Shaft for the rotor of a small four-pole induction motor that drives a planetary gearbox through a pinion. It runs in oil at up to 1,500 rpm. Positions count from the middle of the rotor core, plus toward the pinion.

- Rotor core: 12 mm bore, 60 mm long, from -30 to +30, shrunk on.
- Two ball bearings, 8 x 22 x 7 mm. Their inner faces lie at -49.5 and +49.5, and a spring of 30 N loads them lengthwise.
- Pinion: hardened steel, 7 mm bore, from 82.8 to 94.8. It is pressed on last, after the front bearing and its shield.
- The shield's hole is 18 mm across.
- Torque: 0.77 Nm, or 1.3 Nm when the conveyor jams.
- The air gap is only 0.3 mm, so core and bearings must run true to each other.
- 20,000 a year.

Everything goes on from the ends, so the diameters fall in steps from the middle outward. The shaft is turned from bright C45 bar at both ends, and body, journals and pinion seat are then ground. Grinding keeps the core central in its narrow gap.

The body is 12.025 mm across, which gives the core a press of 0.025 mm, and it runs from -49.5 to +49.5. Its ends are the bearings' shoulders, so no spacers are needed.

The journals are 8 mm. Beyond the front one the neck drops to 7.8 mm, so the bearing slides over it without scraping and tightens only on its seat.

The pinion's seat is 7.025 mm across and 12 mm long, with a lead-in, and the step up to the neck stops the pinion. This is the thinnest section. In a jam it sees 16 x 1,300 / (π x 7³) = 19 MPa of shear, far below what C45 bears.

The part in OpenSCAD (millimetres):

```openscad
// Rotor shaft. z = 0 is the middle of the rotor core, but the pinion's end points to -z, so the brief's positions change sign here.

$fn = 96;

SHELL_L = 340;
COLLAR = 11;
BEARING_W = 10;
BEARING_AT = 12;
BEARING_SPAN = 50;
PINION_W = 12;
PLANET_W = 8;
SECOND_W = 12;
LAST_W = 24;
PLANET_HUB = 10;
// play where pieces run on each other, where they pass, and along the stack of rings
RUN = 0.2;
GAP = 1.5;
RING_FLOAT = 0.8;
WALL = 3;
CARRIER_H = 11;
FIXED_T = 4;
NOSE_BEARING_W = 14;
NOSE_FLOAT = 2;
COVER_WEB = 3.5;
STACK = 60;
SHAFT_D = 12;
SHAFT_PRESS = 0.025;
PINION_BORE = 7;
PINION_PRESS = 0.025;
ROTOR_JOURNAL = 8;
ROTOR_BEARING_W = 7;
ROTOR_BEARING_AT = 19.5;
SHIELD_H = 30;
NOSE_STEP = 1.5;
FACE = SHELL_L / 2 + COLLAR;
BEARING_2_AT = BEARING_AT + BEARING_SPAN;
GEAR_HUB = BEARING_2_AT + BEARING_W + 1;
FIXED_AT = GEAR_HUB + 2 + FIXED_T + GAP;
RING_AT = FIXED_AT + RUN;
HUB_OUT = (PLANET_HUB - PLANET_W) / 2;
RING_3 = RING_AT - FACE;
RING_2 = RING_3 + LAST_W;
RING_1 = RING_2 + GAP + CARRIER_H + RUN + SECOND_W;
RING_END = RING_1 + GAP + CARRIER_H + RUN + HUB_OUT + PLANET_W;
PINION = RING_END - (PLANET_W + PINION_W) / 2;
COVER = RING_END + RING_FLOAT;
NOSE = COVER + COVER_WEB + WALL;
FRONT = NOSE + NOSE_BEARING_W + NOSE_FLOAT + NOSE_STEP + SHIELD_H;
MOTOR = FRONT + STACK / 2;
ROTOR_SHOULDER = STACK / 2 + ROTOR_BEARING_AT;

module rotor_shaft() {
    seat = (PINION_BORE + PINION_PRESS) / 2;
    journal = ROTOR_JOURNAL / 2;
    body = (SHAFT_D + SHAFT_PRESS) / 2;
    tip = PINION - MOTOR;
    end = ROTOR_SHOULDER + ROTOR_BEARING_W;

    // Corners (r, z) from the pinion's end to the rear end.
    rotate_extrude()
        polygon([
            [0, tip],
            [seat - 0.4, tip],
            [seat, tip + 1],
            [seat, tip + PINION_W],
            [journal - 0.1, tip + PINION_W],
            [journal - 0.1, -end - 2],
            [journal, -end - 1],
            [journal, -ROTOR_SHOULDER],
            [body - 0.5, -ROTOR_SHOULDER],
            [body, 1.5 - ROTOR_SHOULDER],
            [body, ROTOR_SHOULDER - 1.5],
            [body - 0.5, ROTOR_SHOULDER],
            [journal, ROTOR_SHOULDER],
            [journal, end - 0.5],
            [journal - 0.5, end],
            [0, end]
        ]);
}

rotor_shaft();
```
